- Closes the front of the drive unit in a portable surface roughness tester. The tester also stands on this part's lower edge.
- Heights are from the work, widths from the middle plane, in mm.
- Behind it: a frame end 19.6 wide, from 1.9 to 25.5 high, with M2 threads at ±7.6, heights 4 and 23. A thin sleeve round the frame, 22 wide and 0.5 to 26.9 high, must stay off the work.
- A pickup barrel of 9.5 diameter passes through, axis at 8. It slides lengthwise, swings 0.7 down, and must be stopped about 2.3 up. Users plug it in from the front.
- At height 20 a feed screw's end thrusts forward on the inner face with up to 60 N, inside a bearing bore of 7.
- The drive slides in a tunnel 23.4 wide, with its roof at 27.3.
- Dry, dusty shop floors; 1,500 a year.

The plate has to be a foot, a thrust face and a gate for the pickup. I mill it from 3 mm thick 6061 and anodise it, which hardens the edge that stands on the work.

At 23 x 27 mm it stands 0.5 mm beyond the sleeve at the sides and below, so the sleeve never touches the work.

The mouth is an upright slot, 10.2 mm wide and from 2.3 to 15.1 mm high. The barrel has 0.35 mm on each side, 0.95 mm below and 2.35 mm above, where the slot stops it. A round hole with that height would leave wider gaps at the sides for dust. Chamfers of 0.5 mm on both edges guide the barrel in and out.

The metal above the mouth stays solid to take the screw's thrust. The two upper M2 screws carry most of it: 60 × 16/19 = 50.5 N, or 25 N each. Their countersinks are 1.1 mm deep and leave 1.9 mm under the heads.

CAD program (OpenSCAD, mm):

```openscad
// Front plate.

$fn = 96;

DRIVE_W = 23;
DRIVE_H = 27;
PLATE_T = 3;
CASE_R = 1.5;
END_SCREW_Y = 7.6;
END_SCREW_ZS = [4, 23];
END_HOLE = 2.2;
END_SINK = 4.48;
PICKUP_Z = 8;  // axis of the pickup's barrel
// opening of the front plate
MOUTH_R = 5.1;
MOUTH_DROP = 0.6;
MOUTH_RISE = 2;
MOUTH_EDGE = 0.5;
CHAMFER = 0.2;
EPS = 0.01;

function both(half) = [-half, half];

END_SCREWS = [for (y = both(END_SCREW_Y), z = END_SCREW_ZS) [y, z]];

// ISO 10642 M2
module end_screw_hole() {
    translate([0, 0, -EPS]) {
        cylinder(h = PLATE_T + 2 * EPS, d = END_HOLE);
        cylinder(h = END_SINK / 2 + EPS, r1 = END_SINK / 2 + EPS, r2 = 0);
    }
}

// Drawn flat, with its outer face at z = 0 looking down.
module end_plate() {
    difference() {
        hull()
            for (y = both(DRIVE_W / 2 - CASE_R), z = [CASE_R, DRIVE_H - CASE_R])
                translate([y, z, 0]) {
                    cylinder(h = CHAMFER, r1 = CASE_R - CHAMFER, r2 = CASE_R);
                    translate([0, 0, CHAMFER])
                        cylinder(h = PLATE_T - CHAMFER, r = CASE_R);
                }
        for (p = END_SCREWS)
            translate([p[0], p[1], 0])
                end_screw_hole();
    }
}

module mouth_slot(h, r1, r2) {
    hull()
        for (z = [PICKUP_Z - MOUTH_DROP, PICKUP_Z + MOUTH_RISE])
            translate([0, z, 0])
                cylinder(h = h, r1 = r1, r2 = r2);
}

module mouth() {
    edge = MOUTH_EDGE + EPS;
    translate([0, 0, -EPS]) {
        mouth_slot(PLATE_T + 2 * EPS, MOUTH_R, MOUTH_R);
        mouth_slot(edge, MOUTH_R + edge, MOUTH_R);
    }
    translate([0, 0, PLATE_T - MOUTH_EDGE])
        mouth_slot(edge, MOUTH_R, MOUTH_R + edge);
}

// The outer face lies at x = 0 and looks toward -x.
rotate([90, 0, 90])
    difference() {
        end_plate();
        mouth();
    }
```
